The arm of a wafer robot swings about a fixed pin, through which its hose and leads pass. Heights are from the floor plate on which the pin stands.

1. Plate: 16.04 mm bore, 8 mm deep; four M3 threads on a 37 mm circle at 45°; a 3 mm dowel on that circle at 180°, up to 4 mm high.
2. Two bearings, 25 × 37 × 7 mm, start at 6.5 and 48 mm; their inner rings are 28.8 mm across, and a spacer between these is 25.1 mm inside, 28.5 mm outside and 34.5 mm long.
3. The arm's hub turns round them from 5 mm up and is 50 mm wide at its foot.
4. On top a fixed pulley presses on the upper ring at 55 mm. Its 25.03 mm socket ends at 59.3 mm, with three 3.4 mm holes on a 17.5 mm circle at 60° and a 3 mm dowel at 0°.
5. A sleeve 10 mm across runs right through.
6. Tipping load: 12 N m. Yearly need: 12.

The bearings fix a 25 mm journal and the sleeve a 10 mm bore. At the lower bearing the tipping load gives 12,000 / 1,495 mm³ = 8 MPa, so strength decides little. Free-cutting stainless 303 is chosen because it turns well and needs no coating on the journal.

The foot is a flange, 46 mm wide and 4 mm thick, with a 16 mm spigot that centres it in the plate. The hub turns only 1 mm above, so the four M3 screws are countersunk. A 28.5 mm shoulder ends at 6.5 mm and lifts the lower inner ring clear of the flange.

The journal ends at 59 mm, 0.3 mm short of the pulley's socket, so the pulley clamps the rings and not the pin. The three M3 threads and the dowel's hole lie in the middle of the wall, with 2.25 mm of metal on either side.

Journal and shoulders are turned in one chucking, so that they run true to each other.

CAD program (CadQuery, mm):

```python
"""Shoulder pin."""

from math import cos, radians, sin
import cadquery as cq


def ring_of(diameter, count, start=0.0, centre=(0, 0)):
    turns = [radians(start + 360 * k / count) for k in range(count)]
    return [(centre[0] + diameter / 2 * cos(t), centre[1] + diameter / 2 * sin(t)) for t in turns]


PITCH = {2.5: 0.45, 3: 0.5, 4: 0.7, 5: 0.8, 6: 1, 8: 1.25, 12: 1.75}  # ISO coarse threads
CLEAR = {2.5: 2.9, 3: 3.4, 4: 4.5, 5: 5.5, 6: 6.6, 8: 9}
LEAD_IN = 0.4
DOWEL = 3
MIDDLE = 838  # height of the robot's support above the ground; it cancels out of the pin's sizes
DECK_THICK = 9.53
DECK_TOP = MIDDLE + DECK_THICK
FLANGE_THICK = 12
ARM_CLEAR = 15
ARM_FOOT = DECK_TOP + FLANGE_THICK + ARM_CLEAR
COLUMN_TOP = ARM_FOOT - 4
SHOULDER_FLOOR = COLUMN_TOP - 50  # top of the plate that carries the shoulder
SHOULDER_PIN_SCREWS, SHOULDER_FOOT_SCREWS = ring_of(17.5, 3, 60), ring_of(37, 4, 45)
SHOULDER_PIN_DOWEL = ring_of(17.5, 1)[0]
SHOULDER_FOOT_DOWEL = ring_of(37, 1, 180)[0]
SHOULDER_HUB_FOOT, SHOULDER_HUB_TOP = 5, ARM_FOOT + 1 - SHOULDER_FLOOR  # above the shoulder plate


def make_shoulder_pin():
    top = SHOULDER_HUB_TOP + 4
    step = SHOULDER_HUB_FOOT + 1.5
    e = LEAD_IN

    # A stepped round body, with every outer corner chamfered
    profile = [
        (5 + e, -6), (8 - e, -6), (8, -6 + e),
        (8, 0),
        (23 - e, 0), (23, e),
        (23, 4 - e), (23 - e, 4),
        (14.25, 4),
        (14.25, step - e), (14.25 - e, step),
        (12.5, step),
        (12.5, top - e), (12.5 - e, top),
        (5 + e, top), (5, top - e),
        (5, -6 + e),
    ]
    body = cq.Workplane("XZ").polyline(profile).close().revolve(360, (0, 0, 0), (0, 1, 0))

    # Flange: countersinks for ISO 10642 heads, and the dowel
    body = (
        body.copyWorkplane(cq.Workplane("XY", origin=(0, 0, 4)))
        .pushPoints(SHOULDER_FOOT_SCREWS)
        .cskHole(CLEAR[3], 2.24 * 3, 90, depth=4)
        .pushPoints([SHOULDER_FOOT_DOWEL])
        .hole(DOWEL, 4)
    )

    # Top: blind threads, with the tap drill three pitches deeper, and the dowel
    body = (
        body.copyWorkplane(cq.Workplane("XY", origin=(0, 0, top)))
        .pushPoints(SHOULDER_PIN_SCREWS)
        .hole(3, 10)
        .pushPoints(SHOULDER_PIN_SCREWS)
        .hole(round(3 - PITCH[3] + 0.001, 1), 10 + 3 * PITCH[3])
        .pushPoints([SHOULDER_PIN_DOWEL])
        .hole(DOWEL, 6)
    )

    # The dowel hole is blind, ending in the drill's point
    point = cq.Solid.makeCone(
        DOWEL / 2, 0, 0.3 * DOWEL, cq.Vector(*SHOULDER_PIN_DOWEL, top - 6), cq.Vector(0, 0, -1)
    )
    return body.cut(cq.Workplane(obj=point))


result = make_shoulder_pin()
```
